On the glass handler's head, one plate joins the upright swivel spindle to a linear carriage. The datum is the spindle axis at the plate's underside; y points to the pane.

Below: the spindle's 84 mm flange, with a 30 mm spigot 4 mm high and four M10 threads on a 66 mm circle, at 45° to y. Above: the carriage, 60 mm deep and centred at y 70, with M8 threads at x ±30, y 50 and 90. It must sit square. An M16×1.5 lock plunger goes at y −87 and an M10 stop screw at y 60. A 5 mm web for the side-shift lock is welded on top, from y −38 to −43, with a foot 95 mm wide.

Fixed screw heads pass 4 mm below the underside. A valve plunger at radius 78 mm, straight ahead at zero swivel, must stay pressed by the plate up to about 55°. The pane puts 2.45 kN at up to y 288. Outdoors; 60 a year.

Bending under the overhung pane sets the thickness. The weakest line runs through the rear pair of carriage screws at y 50. There the moment is 2.45 kN × 238 mm = 583 N m. With 15 mm S355, less a 1 mm seat and two 14 mm counterbores, the section modulus is about 3,100 mm³ and the stress 186 MPa. That is about half of yield, before the stiff carriage helps.

The outline is laser-cut, and the web is welded on. Only then is the carriage's seat milled 1 mm deep, so that the weld cannot warp it, and its shoulder at y 40 squares the carriage. The M8 heads are sunk 8.5 mm from below, because other screw heads pass just underneath. The spindle's screws are countersunk from above, clear of what moves over them.

The width of 124 mm times the valve: the plate's edge crosses the plunger's centre at 53°, and its domed head comes free a little later.

CAD program (CadQuery, mm):

```python
"""Saddle plate."""

import cadquery as cq

SUNK_M10 = (11, 22.4)
SUNK_M8 = (9, 14)  # hole and counterbore, ISO 4762
FLANGE_PCD = 66
SPIGOT_D = 30
SWIVEL_LOCK_R = 87
SWIVEL_STOP_R = 60
SADDLE_T, SADDLE_W, SADDLE_FRONT, SADDLE_SINK = 15, 124, 102, 8.5
SEAT_CUT = 1
SLIDE_Y = 70  # from the spindle's axis forward to the carriage's middle
CARRIAGE = (132, 60, 36)
CARRIAGE_SCREWS = (60, 40)

SIDES = (-1, 1)
CARRIAGE_HOLES = [(i * CARRIAGE_SCREWS[0] / 2, SLIDE_Y + j * CARRIAGE_SCREWS[1] / 2) for i in SIDES for j in SIDES]


def make_saddle_plate():
    shoulder = SLIDE_Y - CARRIAGE[1] / 2
    right = [(22, -SWIVEL_LOCK_R - 18), (SADDLE_W / 2, -50), (SADDLE_W / 2, SADDLE_FRONT)]
    left = [(-x, y) for x, y in reversed(right)]
    plate = (
        cq.Workplane("XY")
        .polyline(right + left)
        .close()
        .extrude(SADDLE_T)
        .edges("|Z")
        .filter(lambda e: abs(e.Center().y + 50) < 0.1)
        .fillet(15)
        .edges("|Z and <Y")
        .fillet(18)
        .edges("|Z and >Y")
        .fillet(8)
    )

    seat = (
        cq.Workplane("XY")
        .box(SADDLE_W, SADDLE_FRONT - shoulder, SEAT_CUT, centered=(True, False, False))
        .translate((0, shoulder, SADDLE_T - SEAT_CUT))
    )
    counterbores = cq.Workplane("XY").pushPoints(CARRIAGE_HOLES).circle(SUNK_M8[1] / 2).extrude(SADDLE_SINK)

    return (
        plate.cut(seat)
        .cut(counterbores)
        .faces(">Z")
        .workplane(origin=(0, 0, SADDLE_T))
        # The spindle's spigot and its four countersunk screws
        .pushPoints([(0, 0)])
        .hole(SPIGOT_D + 0.2)
        .polarArray(FLANGE_PCD / 2, 45, 360, 4)
        .cskHole(SUNK_M10[0], SUNK_M10[1], 90)
        .pushPoints(CARRIAGE_HOLES)
        .hole(SUNK_M8[0])
        .pushPoints([(0, SWIVEL_STOP_R)])
        .hole(10)
        .pushPoints([(0, -SWIVEL_LOCK_R)])
        .hole(16)
    )


result = make_saddle_plate()
```
